Two ribs stiffen the shelf that carries a welding positioner's tilt drive. They run across the frame, 990 mm between the side plates, under the shelf's lower face.

Measured across from the frame's middle, the shelf is missing between -122 and +105 mm, and there the ribs must bridge the gap. A motor hangs into it, from -87 to +71 mm. At the tilt's lower stop its end reaches 10 mm below the shelf's underside, and it draws cooling air from below.

The drive sits beside the near plate. At the stop, drive and leaning load press down with 42 + 16 kN, 113 mm from that plate, while the gear teeth lift with 24 kN at 57 mm. The far plate must then take (58 x 113 - 24 x 57) / 990 = 5.2 kN, which passes through the ribs. Make 300 a year.

The motor needs room exactly where the ribs have no shelf to help them. A plain 65 mm rib with a 40 mm notch would keep 25 mm of depth. Half of 5.2 kN x 592 mm is 1.54 kN m, and on 10 x 25 mm that means over 1,400 MPa.

So the whole rib dips. Its top drops 40 mm across the gap, its belly drops by the same amount, and the depth stays 65 mm. The stress is then 1.54 kN m / 7,040 mm³, or about 219 MPa. This assumes free ends and equal shares, and must be tested.

The recess leaves 30 mm under the motor at its lowest, for air. Its corners have 25 mm radii, and the belly returns to the ordinary depth over 120 mm on each side.

A laser cuts this outline from 10 mm S235 as easily as a straight strip. The ribs are welded to shelf and side plates.

The model, in CadQuery:

```python
"""Shelf rib. It dips under the rotation motor"""

import cadquery as cq

SIDE_Y, SIDE_T = 505, 20  # the side plates' middle, from the frame's middle, and their thickness
SIDE_IN = SIDE_Y - SIDE_T / 2
BAY_FAR_Y = 105
RIB_T = 10
RIB_H = 65
RIB_DIP = 40
BASE_FAR_Y = -122

near, far, belly, run = BASE_FAR_Y, BAY_FAR_Y, -RIB_H - RIB_DIP, 4 * RIB_DIP
shape = [(-SIDE_IN, -RIB_H), (near - run, -RIB_H), (near - RIB_DIP, belly), (far + RIB_DIP, belly), (far + run, -RIB_H), (SIDE_IN, -RIB_H),
         (SIDE_IN, 0), (far, 0), (far, -RIB_DIP), (near, -RIB_DIP), (near, 0), (-SIDE_IN, 0)]
rib = (
    cq.Workplane("YZ")
    .polyline(shape)
    .close()
    .extrude(RIB_T / 2, both=True)
    .edges("|X")
    .filter(lambda e: abs(e.Center().z + RIB_DIP) < 0.01)
    .fillet(25)
)

result = rib
```
